Please design the ring between a 750 W servo motor and the cover of a robot's shoulder reducer. It centres the motor, whose pinion drives the reducer, and keeps the reducer's grease out of it.

Datum: the motor's flange face, z toward the reducer.
- Motor: 80 mm square, pilot Ø70 × 2.5, four M6 screws on Ø90 at 45°. Mass 3.2 kg.
- Cover: its outer face is at z 14, with a Ø60 bore through a 6 mm plate and six M5 clearance holes on Ø100, first at 0°. Its screws come from the grease side.
- Pinion hub: Ø30, turning at up to 1,400 rpm, with a 30 × 42 × 7 lip seal.

Warm grease at 0.3 bar can creep along the cover's screws. The motor must come off without disturbing the cover. 120 a year.

The ring is turned from 6061 bar. On one side a Ø70 seat, 3 mm deep, takes the motor's pilot; on the other a Ø60 spigot, 4 mm long, enters the cover.

The lip seal needs 7 mm of depth. Its seat starts at the spigot's end and reaches back into the ring, so the seal adds no length.

Grease has two other ways out, and both are shut. It can creep past the cover's screws on Ø100, so an O-ring of Ø110 lies in the face outside them. And all threads are blind: the M6 for the motor and the M5 for the cover are each 9.5 mm deep and leave a closed floor in the 14 mm ring. The motor therefore comes off by its own four screws. An outside of Ø124 leaves nearly 5 mm of land beyond the O-ring's groove.

The model, in CadQuery:

```python
"""Motor ring."""

import math
import cadquery as cq

FIT = 0.04
LEAD_IN = 0.5
POINT = 140  # drill point
PITCH = {3: 0.5, 4: 0.7, 5: 0.8, 6: 1, 8: 1.25, 10: 1.5, 12: 1.5, 16: 1.5, 25: 1.5, 32: 1.5, 60: 1.5}  # from M12 up: gland and ring nut threads
CORD_ROOM = 1.2
CORD_WIDTH = 2.3
FACE_SEAL = 110

PILOT_SEAT = 3
MOTOR_PILOT, MOTOR_CIRCLE, MOTOR_SCREW = 70, 90, 6
PINION_SEAL = (30, 42, 7)
SPIGOT = 4
COVER_BORE = 60
COVER_CIRCLE, COVER_SCREW = 100, 5
RING_D, RING_THICKNESS = 124, 14


def tapped(size, depth):
    """A blind tapped hole down from the origin; it ends in the drill's point."""
    r = size / 2
    drill_r = round(size - PITCH[size], 1) / 2
    drill_depth = depth + 2 * PITCH[size]
    tip = drill_depth + drill_r / math.tan(math.radians(POINT / 2))
    return (
        cq.Workplane("XZ")
        .polyline([(0, 0), (r, 0), (r, -depth), (drill_r, -depth), (drill_r, -drill_depth), (0, -tip)])
        .close()
        .revolve(360, (0, 0), (0, 1))
        .val()
    )


def on_circle(plane, hole, d, count, start=0):
    return plane.polarArray(d / 2, start, 360, count).eachpoint(lambda place: hole.moved(place), True)


# Radii and heights of the section, with a lead-in on each outside edge
outer = RING_D / 2
spigot = (COVER_BORE - FIT) / 2
seal = PINION_SEAL[1] / 2
bore = seal - 2
pilot = MOTOR_PILOT / 2
top = RING_THICKNESS + SPIGOT
seal_seat = top - PINION_SEAL[2]

RING_SECTION = [
    (outer - LEAD_IN, 0),
    (outer, LEAD_IN),
    (outer, RING_THICKNESS - LEAD_IN),
    (outer - LEAD_IN, RING_THICKNESS),
    (spigot, RING_THICKNESS),
    (spigot, top - LEAD_IN),
    (spigot - LEAD_IN, top),
    (seal + LEAD_IN, top),
    (seal, top - LEAD_IN),
    (seal, seal_seat),
    (bore + LEAD_IN, seal_seat),
    (bore, seal_seat - LEAD_IN),
    (bore, PILOT_SEAT + LEAD_IN),
    (bore + LEAD_IN, PILOT_SEAT),
    (pilot, PILOT_SEAT),
    (pilot, LEAD_IN),
    (pilot + LEAD_IN, 0),
]

motor_face = cq.Workplane("XY").workplane(invert=True)
cover_face = cq.Workplane("XY", origin=(0, 0, RING_THICKNESS))

# The groove for an O-ring in the cover's face
face_groove = cover_face.circle(FACE_SEAL / 2 + CORD_WIDTH).circle(FACE_SEAL / 2).extrude(-CORD_ROOM)

motor_ring = (
    cq.Workplane("XZ")
    .polyline(RING_SECTION)
    .close()
    .revolve(360, (0, 0), (0, 1))
    .cut(face_groove)
    .cut(on_circle(motor_face, tapped(MOTOR_SCREW, 9.5), MOTOR_CIRCLE, 4, 45))
    .cut(on_circle(cover_face, tapped(COVER_SCREW, RING_THICKNESS - 4.5), COVER_CIRCLE, 6))
)

result = motor_ring
```
